- Protects the circuit board that drives a delivery robot's wheels. It hangs under the middle of the deck, where wet wheels throw spray.
- Deck: flat 3 mm aluminium, which can be drilled to suit.
- Board: 86 x 84 x 1.6 mm, with M3 holes at ±38 mm across and ±20 mm lengthwise. Its plugs stand 6 mm high on the upper side; soldered pins stick out below.
- Leads, up to 4 mm thick, come in at both ends over a width of about 75 mm. They carry plugs, so they can't be threaded through small holes.
- Room: wheel drives begin 99 mm from the centre lengthwise. Stay within 40 mm below the deck.
- Water that gets in must get out.
- 20 a year.

The deck makes a good lid, so the box is an open tray screwed up against it: 94 x 108 mm and 22 mm deep, printed in ASA on its floor.

Leads with plugs on need a wide opening, and a wide opening lets in spray. Each end is therefore 10 mm thick, with a window 80 mm wide and 13 mm deep, open at the top. A 6 mm slot across it holds two foam strips, one below the leads and one above, and the deck squeezes them shut round the wires.

The board stands on four 8 mm posts, 6 mm above the floor. That clears the soldered pins and lifts the board over a shallow puddle, which two 6 mm holes at opposite corners drain. Holes of 3 mm would be too small: surface tension across such a hole can hold up nearly 10 mm of water, 2 mm of it in the floor's thickness, so almost 8 mm could stand in the box and wet the board. A 6 mm hole holds up half as much, so less than 3 mm can stand. Above the board 12 mm remains for plugs and wires.

Side walls are 2 mm. Four outside lugs, as deep as the box, take heat-set inserts for screws from above the deck.

The model, in build123d:

```python
"""Rover box. Origin on the deck's underside"""

from build123d import *

DECK_Z = 66
INSERT_D = 4
INSERT_HOLE = 7
QUADRANTS = [(1, 1), (-1, 1), (-1, -1), (1, -1)]
BOX_W, BOX_L, BOX_H, BOX_WALL, BOX_SCREW, BOX_BOSS = 94, 108, 22, 2, (51, 30), 9
BOARD_HOLE = (38, 20)
BOARD_LIFT = 6
BOARD_Z = DECK_Z - BOX_H + BOX_WALL + BOARD_LIFT
BOX_END, BOX_WINDOW, DRAIN_D, DRAINS = 10, (80, 13), 6, [(41, -40), (-41, 40)]  # surface tension would keep smaller drains from emptying the box
SEAL_L, SEAL_T, SEAL_H, SEAL_Y = 84, 6, 9.5, (BOX_L - BOX_END) / 2  # two foam strips at each end, 13 high when free, close round the leads
DOWN = (Align.CENTER, Align.CENTER, Align.MAX)


def mirrored(point):
    return [(point[0] * a, point[1] * b) for a, b in QUADRANTS]


with BuildPart() as part:
    with BuildSketch():
        RectangleRounded(BOX_W, BOX_L, 4)
        with Locations(*mirrored(BOX_SCREW)):
            RectangleRounded(BOX_BOSS + 2, BOX_BOSS, 2)
    extrude(amount=-BOX_H)
    with BuildSketch():
        RectangleRounded(BOX_W - 2 * BOX_WALL, BOX_L - 2 * BOX_END, 2)
    extrude(amount=BOX_WALL - BOX_H, mode=Mode.SUBTRACT)
    Box(BOX_WINDOW[0], 2 * BOX_L, BOX_WINDOW[1], align=DOWN, mode=Mode.SUBTRACT)
    with GridLocations(0, 2 * SEAL_Y, 1, 2):
        Box(SEAL_L, SEAL_T, 2 * SEAL_H, align=DOWN, mode=Mode.SUBTRACT)
    with Locations(*DRAINS):
        Hole(DRAIN_D / 2)
    with Locations(*[(x, y, BOARD_Z - DECK_Z) for x, y in mirrored(BOARD_HOLE)]):
        Cylinder(4, BOARD_LIFT, align=DOWN)
        Hole(INSERT_D / 2, BOARD_LIFT + 0.5)
    with Locations(*mirrored(BOX_SCREW)):
        Hole(INSERT_D / 2, INSERT_HOLE)

result = part.part
```
